A round floor robot, 200,000 a year, needs a deck that closes its lower shell and carries the top cover. From the robot's centre (x left, y rearward) and the floor: the shell's rim is at 77 mm, its inner wall at radius 168 behind and 160.5 in front (about y = 5), and six screw towers end at 68, at (±76.5, −125), (±162, 14) and (±110, 114). The cover's six bosses reach down to 73.6 at (0, −45), (0, −136), (±122, 80) and (±112, −95). Leave free the bin bay (x ±104, y −18 to 62), the scanner behind it (x −38 to 43, to y 143), a loudspeaker 29 mm across at (57, 120), a 24 mm button at y −110, two springs with their anchors at x ±141.9, y −50 to 39, whose tops reach 77.3, the power switch's plug at (−10.5, −76), and the bumper's tabs inside the wall at (±65, −137) and (±155, −31), which a knock pushes up to 4 mm rearward. Under the deck, the hoods of the wheel housings reach 73.7 (x ±106 to ±133, y −29 to 35), the roller's motor with its bracket 72.6 (x 19 to 82, y −71 to −41), and two ribs on the front wall 73 (x ±7 to ±9, y −155 to −150). Four switches are pressed on pins and must not lift: tops at 67.8 at (±59.7, −125.5) and 68.3 at (±133.6, −37.2). Nor may the wall sensor, which stands loose in a slot of the front wall at (−137, −84), with its top at 68.3. The robot, 31 N, may be lifted by its cover.

The deck is large, full of openings and lightly loaded: 31 N over six screws is 5 N each. Moulded ABS suits that, with everything drawn in one direction.

The plate is 3 mm thick, flush with the rim. Ribs 1.8 mm wide and 4 mm deep stiffen the broad areas ahead of the bin bay and beside the scanner. None fits over the wheel housings' hoods, which end 0.3 mm below the plate, or over the roller's motor. The narrowest strips have none either: 2.9 mm of plate outside the front corner of each spring window, and 11 mm behind the loudspeaker, are backed only by the skirt. Beside each window, where a tab of the bumper passes, 7.4 mm of plate has not even that. A 2 mm skirt, 5.5 mm deep, drops inside the shell's wall with 0.3 mm of gap behind and 0.8 mm in front. It centres the deck from side to side; lengthwise the screws place it. It is left out where the bumper's tabs pass, and between the front two, where the ribs on the front wall stand. Over the wall sensor it ends 0.2 mm above the top and keeps the sensor in its slot.

Six bosses meet the towers at 68 mm and take 2.9 mm screws from below, so no head shows on top. The cover's bosses sit in six round recesses with 2 mm floors, and are screwed through them from underneath.

The springs stand as high as the deck itself, so each gets a long window instead of a bulge. Four short posts end 0.2 mm above the switches and keep them on their pins without squeezing them.

The model, in CadQuery:

```python
"""Top shell."""

import math
import cadquery as cq

SIDES = (1, -1)  # left, right
WALL, SHELL_WALL = 2.4, 3
DRAFT = 0.6  # degrees
PILOT, BOSS = 2.3, 6.2  # for 2.9 mm ISO 7049 pan-head screws for plastics
CLEAR = 2.5  # for the 2.2 mm ones
BODY_R = 171
FRONT_R, FRONT_Y = 163, 5  # wall behind the bumper
RIM_Z = 77
SCREW_WELLS = [(s * x, y) for x, y in ((76.5, -125), (162, 14), (110, 114)) for s in SIDES]
TOWER_Z = 68
DECK_Z, DECK_RIB_Z, DECK_BOSS_Z = 74, 70, 73.6
DECK_SCREWS = [(0, -45), (0, -136), *[(s * x, y) for x, y in ((122, 80), (112, -95)) for s in SIDES]]
WELL_WALL = 2.2
CASE_X = 130
CASE_H = 13.9
PIVOT_Y = -47
HORN_W = 6
HORN_T = 4
HOUSING_ROOF_Z = 60.3
SPRING_D = 6.5
SPRING_L = 78
BUMPER_TRAVEL = 4
TAB_AT = (65, -136.5)
TAB_ANGLE = 45
END_TAB_X, END_TAB_Y = 152, (-36, -26)  # these carry the bumper's ends
SWITCH_T = 5.8
SWITCH_HINGE = (-5.4, 5.3)
SWITCH_REACH = 10.8
SWITCH_PLAY = 0.2
SWITCH_PRESSED = 4.5
BUMPER_SWITCH_Z = 62
SHELF_X = 104
LID_FRONT = -20
HINGE_Y = 56.5
BUTTON_Y = -110
BUTTON_D = 20
POWER_PLUG_X = -10.5


def span(middle, size):
    return middle - size / 2, middle + size / 2


def level(z):
    return cq.Workplane("XY", origin=(0, 0, z))


def block(xs, ys, z0, z1):
    """A rectangle set at z0 and drawn to z1; it narrows on the way by the draft."""
    return (
        level(z0)
        .center(sum(xs) / 2, sum(ys) / 2)
        .rect(abs(xs[1] - xs[0]), abs(ys[1] - ys[0]))
        .extrude(z1 - z0, taper=DRAFT)
    )


HORN_X = CASE_X + CASE_H - HORN_T / 2
SPRING_Y = PIVOT_Y + HORN_W / 2
HOUSING_TOP = HOUSING_ROOF_Z + WELL_WALL


def lever_top(slope):
    return SWITCH_HINGE[1] + SWITCH_REACH * math.sin(math.radians(slope)) + 0.15


HOOK_TRAVEL = BUMPER_TRAVEL * math.cos(math.radians(TAB_ANGLE))
BUMPER_SWITCH = (4, WALL + HOOK_TRAVEL + lever_top(SWITCH_PRESSED))  # from the left hook
DROP_SWITCH = (HORN_X - HORN_T / 2 - lever_top(SWITCH_PRESSED), PIVOT_Y + 9.8)  # the horn, by which the spring pulls the wheel's arm, holds it in until the wheel has dropped 21 mm


def deck_plate(by, z0, z1):
    """Follows the inside of the bottom shell's wall at that distance; in front the wall's draft adds 0.5."""
    rear, front = BODY_R - SHELL_WALL - by, FRONT_R - SHELL_WALL - by
    x = math.sqrt(rear**2 - (12 + by) ** 2)
    dx, dy = x - front, 12 - FRONT_Y  # the slanting step between the two arcs
    low = (front - dx, FRONT_Y + by - dy)
    high = (front + 30 * dx, FRONT_Y + by + 30 * dy)
    wedge = (
        level(z0)
        .polyline([(-low[0], low[1]), low, high, (-high[0], high[1])])
        .close()
        .extrude(z1 - z0, taper=DRAFT)
    )
    back = level(z0).circle(rear).extrude(z1 - z0, taper=DRAFT).intersect(wedge)
    nose = (
        level(z0)
        .moveTo(-front, FRONT_Y)
        .threePointArc((0, FRONT_Y - front), (front, FRONT_Y))
        .lineTo(front, 12 + by)
        .lineTo(-front, 12 + by)
        .close()
        .extrude(z1 - z0, taper=DRAFT)
    )
    return back.union(nose)


def make_top_shell():
    """The ribbed deck that closes the body and carries the cover."""
    x, rear = SHELF_X + 0.6, HINGE_Y + 7
    corners = [(-x, LID_FRONT - 0.4, 2), (x, LID_FRONT - 0.4, 2), (x, rear, 2), (44, rear, 2), (44, 100, 2), (74, 100, 10),
               (74, 146, 22), (-42, 146, 6), (-42, rear, 2), (-x, rear, 2)]
    opening = cq.Sketch().polygon([(c[0], c[1]) for c in [*corners, corners[0]]])
    for cx, cy, r in corners:
        opening = opening.reset().vertices(cq.NearestToPointSelector((cx, cy, 0))).fillet(r)
    opening.reset()

    deck = deck_plate(0.3, RIM_Z, TOWER_Z + 0.5).cut(deck_plate(2.3, TOWER_Z, DECK_Z))

    # the skirt leaves the bumper's tabs free
    deck = deck.cut(block(span(0, 2 * TAB_AT[0] + 30), (-BODY_R, -120), TOWER_Z, DECK_Z))
    for s in SIDES:
        ys = (END_TAB_Y[0] - 1, END_TAB_Y[1] + BUMPER_TRAVEL + 1)
        deck = deck.cut(block((s * (END_TAB_X - 4), s * BODY_R), ys, TOWER_Z, DECK_Z))

    gap = span(POWER_PLUG_X, 14)  # for the power switch's plug
    ribs = [(xs, span(y, 1.8)) for xs, y in ((span(0, 2 * SHELF_X), LID_FRONT - 4), ((-128, gap[0]), -72), ((gap[1], 128), -72))]
    ribs += [(span(s * rx, 1.8), ys) for rx, ys in ((28, (-140, -72)), (90, (-120, -72)), (100, (rear + 2, 126))) for s in SIDES]
    ribs += [(span(rx, 1.8), (-72, LID_FRONT - 4)) for rx in (-100, -40, 100)]
    for xs, ys in ribs:
        deck = deck.union(block(xs, ys, DECK_Z + 1, DECK_RIB_Z))

    for s in SIDES:  # these keep the switches on their pins; the first also stops the bumper's tab short of its switch
        stop = block(span(s * BUMPER_SWITCH[0], 2.4), (WALL + HOOK_TRAVEL, BUMPER_SWITCH[1] + 1.2), DECK_Z + 1,
                     BUMPER_SWITCH_Z + SWITCH_T + SWITCH_PLAY)
        # on the bumper's two front tabs; y points inward from a hook's face
        stop = stop.rotate((0, 0, 0), (0, 0, 1), s * TAB_ANGLE).translate((s * TAB_AT[0], TAB_AT[1], 0))
        keeper = block(span(s * DROP_SWITCH[0], 3), span(DROP_SWITCH[1], 2.4), DECK_Z + 1,
                       HOUSING_TOP + SWITCH_T + SWITCH_PLAY)
        deck = deck.union(stop).union(keeper)

    deck = deck.union(level(TOWER_Z).pushPoints(SCREW_WELLS).circle(BOSS / 2).extrude(DECK_Z + 1 - TOWER_Z, taper=-DRAFT))
    deck = deck.union(level(DECK_Z + 1).pushPoints(DECK_SCREWS).circle(9.4 / 2).extrude(DECK_BOSS_Z - 2 - DECK_Z - 1, taper=DRAFT))
    deck = deck.cut(level(RIM_Z).pushPoints(DECK_SCREWS).circle(5.4 / 2).extrude(DECK_BOSS_Z - RIM_Z, taper=DRAFT))

    window_ys = (PIVOT_Y - 6, SPRING_Y + SPRING_L + 7)
    windows = (
        cq.Sketch()
        .push([(s * HORN_X, sum(window_ys) / 2) for s in SIDES])
        .rect(SPRING_D + 3, window_ys[1] - window_ys[0])
        .reset()
        .vertices()
        .fillet(3)
        .reset()
    )
    deck = deck.cut(level(RIM_Z).placeSketch(opening).extrude(TOWER_Z - RIM_Z, taper=-DRAFT))
    deck = deck.cut(level(RIM_Z).placeSketch(windows).extrude(TOWER_Z - RIM_Z, taper=-DRAFT))
    deck = deck.cut(level(RIM_Z).center(0, BUTTON_Y).circle((BUTTON_D + 5) / 2).extrude(TOWER_Z - RIM_Z, taper=-DRAFT))
    deck = deck.cut(level(TOWER_Z).pushPoints(DECK_SCREWS).circle(CLEAR / 2).extrude(RIM_Z - TOWER_Z))

    # cored holes for tapping screws, each with a lead-in
    r, floor = PILOT / 2, RIM_Z - 1.2
    taper = (floor - TOWER_Z) * math.tan(math.radians(DRAFT))
    pilot = (
        cq.Workplane("XZ")
        .polyline([(0, TOWER_Z), (r + 0.3, TOWER_Z), (r + 0.05, TOWER_Z + 0.4), (r + 0.05 - taper, floor), (0, floor)])
        .close()
        .revolve(360, (0, 0, 0), (0, 1, 0))
    )
    for px, py in SCREW_WELLS:
        deck = deck.cut(pilot.translate((px, py, 0)))
    return deck


result = make_top_shell()
```
